- Outer body of a heated glue head. It holds a core at 130 °C without touching its sides, and ties it to the bridge that clamps the cartridge's air cap.
- Datum: the vertical axis and the lower face (z 0); 0° is right, 90° back.
- Core: 48 mm in diameter, with a 50 mm ring on top up to z 113. It stands on three bought posts, 30 mm long with M3 threads, at radius 21 mm and 90°, 210° and 330°. Their tops are at z 36. The core is earthed, and the posts and their screws earth the barrel.
- Nozzle collar: 33.5 mm spigot through the lower end, 51.2 mm flange inside.
- Air cap: 50 mm foot, from z 119.5 to 125.
- Bridge: legs 76 mm apart inside, pivoting at z 104 on M4 screws; 4 mm stop pins 9 mm in front of the axis at z 98.
- Rear mounting plate: face 33 mm behind the axis, M4 screws at ±6.5 mm, z 20 and 75.
- A 4.5 mm lead leaves at 25°, z 24.
- Air at 6 bar pulls bridge and core apart with 241 N.
- 300 a year.

Nearly all its neighbours are round about one axis, so this is a turned part, in 6061-T6, with flats and slots milled afterwards and an anodised finish. Anodising insulates, so the posts' seats on the floor and the countersinks below them are left bare to earth the barrel.

The bore is 52 mm. It takes the collar's flange and the cap's foot, and leaves 2 mm of air round the hot core. The outside is 70 mm, which leaves 9 mm of wall. The floor is 6 mm thick, which puts the 30 mm posts' tops at z 36, and three countersunk M3 screws hold them from below. A 34 mm opening lets the collar's spigot through.

A flat 33 mm behind the axis seats the mounting plate. Two side flats, also at 33 mm, leave 7 mm of wall for the pivots' M4 threads and 5 mm to each bridge leg. Each pivot carries half of 241 N, about 120 N.

The lead's hole is 5.5 mm, with room for a grommet. The top is necked to 61 mm, and two slots cross the front. Both open into the bore, so they are only 4 mm wide, to keep fingers from a burn: a lower slot of 10 mm would let a fingertip reach the core at 130 °C, 11 mm in, and an upper one of 6.5 mm the ring on top of it, 5.5 mm in. Behind a slot of 4 mm, ISO 13857 asks for only 2 mm.

The part in FreeCAD (millimetres):

```python
"""Barrel."""

import math
import FreeCAD as App
import Part
from FreeCAD import Vector

CLEAR = {3: 3.4, 4: 4.5, 5: 5.5, 6: 6.6, 8: 9}  # ISO 273 medium
SUNK_HEAD = {3: (6.72, 2), 4: (8.96, 2.5), 5: (11.2, 3)}  # ISO 10642: head, key
DOWEL_D = 4
PIN_FIT = 0.02
BARREL_D = 70
BARREL_H = 125
BARREL_NECK = 61
BARREL_SHOULDER = 111
BARREL_BORE, BARREL_FLOOR, BARREL_FLAT, PIVOT_FLAT_Z = 52, 6, 33, 93
BARREL_SLOTS = [(48, 43, 4, 13), (115, 33, 4, 18)]  # height, length, width, floor; no wider, to keep fingertips off the hot core
BARREL_SCREWS = [(x, z) for x in (-6.5, 6.5) for z in (20, 75)]
LEAD_ANGLE = 25
LEAD_Z = 24
LEAD_HOLE = 5.5
COLLAR_D = 34
POST_R = 21
POST_ANGLES = (90, 210, 330)
BRIDGE_T = 14
PIVOT_Z = 104
SWING_STOP = (-(BRIDGE_T + DOWEL_D) / 2, PIVOT_Z - 6)
BARREL = ([(BARREL_D - 6, 0), (BARREL_D, 3), (BARREL_D, BARREL_SHOULDER - 1), (BARREL_D - 2, BARREL_SHOULDER), (BARREL_NECK, BARREL_SHOULDER), (BARREL_NECK, BARREL_H - 1), (BARREL_NECK - 2, BARREL_H)],
          [(COLLAR_D, 0), (COLLAR_D, BARREL_FLOOR), (BARREL_BORE, BARREL_FLOOR), (BARREL_BORE, BARREL_H - 0.5), (BARREL_BORE + 1, BARREL_H)])
UP = (0, 0, 1)
FRONT = (0, -1, 0)


def about(size, middle=0):
    return middle - size / 2, middle + size / 2


def polar(radius, angle, z):
    return radius * math.cos(math.radians(angle)), radius * math.sin(math.radians(angle)), z


CORE_POSTS = [polar(POST_R, angle, 0)[:2] for angle in POST_ANGLES]


def block(xs, ys, zs):
    return Part.makeBox(abs(xs[1] - xs[0]), abs(ys[1] - ys[0]), abs(zs[1] - zs[0]),
                        Vector(min(xs), min(ys), min(zs)))


def slot(length, width, ys, z):
    """A slot along x, between two depths towards the front."""
    r = width / 2
    x = length / 2 - r
    y = -ys[0]
    wire = Part.Wire([
        Part.LineSegment(Vector(-x, y, z - r), Vector(x, y, z - r)).toShape(),
        Part.Arc(Vector(x, y, z - r), Vector(x + r, y, z), Vector(x, y, z + r)).toShape(),
        Part.LineSegment(Vector(x, y, z + r), Vector(-x, y, z + r)).toShape(),
        Part.Arc(Vector(-x, y, z + r), Vector(-x - r, y, z), Vector(-x, y, z - r)).toShape(),
    ])
    return Part.Face(wire).extrude(Vector(0, ys[0] - ys[1], 0))


def turned(outside, inside):
    points = [Vector(0, -d / 2, z) for d, z in outside + inside[::-1]]
    profile = Part.Face(Part.makePolygon(points + points[:1]))
    return profile.revolve(Vector(0, 0, 0), Vector(*UP), 360)


def holes(points, way, d, depth):
    return [Part.makeCylinder(d / 2, depth, Vector(*p), Vector(*way)) for p in points]


def countersinks(points, way, d, depth):
    head = SUNK_HEAD[d][0]
    cones = [Part.makeCone(head / 2, d / 2, (head - d) / 2, Vector(*p), Vector(*way)) for p in points]
    return holes(points, way, CLEAR[d], depth) + cones


def at_y(y, points):
    return [(x, y, z) for x, z in points]


def at_z(z, points):
    return [(x, y, z) for x, y in points]


barrel = turned(*BARREL)
cuts = [block(about(BARREL_D), (BARREL_FLAT, BARREL_D), (0, BARREL_H))]
for z, length, width, floor in BARREL_SLOTS:
    cuts.append(slot(length, width, (floor, BARREL_D), z))
cuts += holes(at_y(BARREL_FLAT, BARREL_SCREWS), FRONT, 4, 10)
cuts += countersinks(at_z(0, CORE_POSTS), UP, 3, BARREL_FLOOR)
for side in (-1, 1):
    cuts.append(block((side * BARREL_FLAT, side * BARREL_D), about(BARREL_D), (PIVOT_FLAT_Z, BARREL_H)))
    cuts += holes([(side * BARREL_FLAT, 0, PIVOT_Z)], (-side, 0, 0), 4, 10)
    cuts += holes([(side * BARREL_FLAT, *SWING_STOP)], (-side, 0, 0), DOWEL_D - PIN_FIT, 12)
cuts += holes([(0, 0, LEAD_Z)], polar(1, LEAD_ANGLE, 0), LEAD_HOLE, BARREL_D)

for tool in cuts:
    barrel = barrel.cut(tool)

result = barrel
Part.show(result)
```
